Each corner of our vehicle has a light slot that wraps round it. Please design the window that closes the slot from inside and turns a row of LEDs into an even band of light.

The cover is 1.5 mm sheet with an outside corner radius of 55 mm. Measured from the point where the two flat outer faces would meet, the slot runs 122 mm along the end and 61 mm along the side. It is 16 mm high. The LED strip is 10 mm wide, at the slot's mid height, its face 16.5 mm behind the cover's inner face. It crosses the corner on a flat at 45 degrees, and at the two bends beside that flat its face comes to 13.9 mm from the cover.

Indoor use, wiped with mild cleaner. 800 a year, and the shop has no moulds.

Even light needs a diffusing sheet and some distance from the LEDs. I use 3 mm opal acrylic, which leaves 13.5 mm of air in front of the strip, but only 10.9 mm at its two bends. Look there first for bright spots when the first window is lit.

The window is one piece round the corner, as a joint would show as a dark line. It is laser cut flat and bent hot over a simple form, which needs no mould. The bend has an outside radius of 53.5 mm, the cover's 55 less its 1.5 mm sheet, so it lies against the metal all the way round.

It overlaps the slot by 6 mm on every side, so it is 28 mm high. That border takes the glue behind the cover and hides it from outside.

CAD program (CadQuery, mm):

```python
"""Lens. The origin is the middle of the vehicle, at the slot's mid height; the flat outer faces would meet at X = 350, Y = 250. Z is up."""

import cadquery as cq

LENGTH = 700
WIDTH = 500
CORNER = 55
SKIN = 1.5
NOSE_X, SIDE_Y = LENGTH / 2, WIDTH / 2
LIGHT_H = 16
LIGHT_Y = 128
LIGHT_X = 289
LENS_T, LENS_LAP = 3, 6

x, y = NOSE_X - SKIN, SIDE_Y - SKIN
radius = CORNER - SKIN  # outside of the bend

lens = (
    cq.Workplane("XY")
    .moveTo(x, LIGHT_Y - LENS_LAP)
    .lineTo(x, y - radius)
    .tangentArcPoint((x - radius, y), relative=False)
    .lineTo(LIGHT_X - LENS_LAP, y)
    .lineTo(LIGHT_X - LENS_LAP, y - LENS_T)
    .lineTo(x - radius, y - LENS_T)
    .tangentArcPoint((x - LENS_T, y - radius), relative=False)
    .lineTo(x - LENS_T, LIGHT_Y - LENS_LAP)
    .close()
    .extrude(LIGHT_H / 2 + LENS_LAP, both=True)
)

result = lens
```
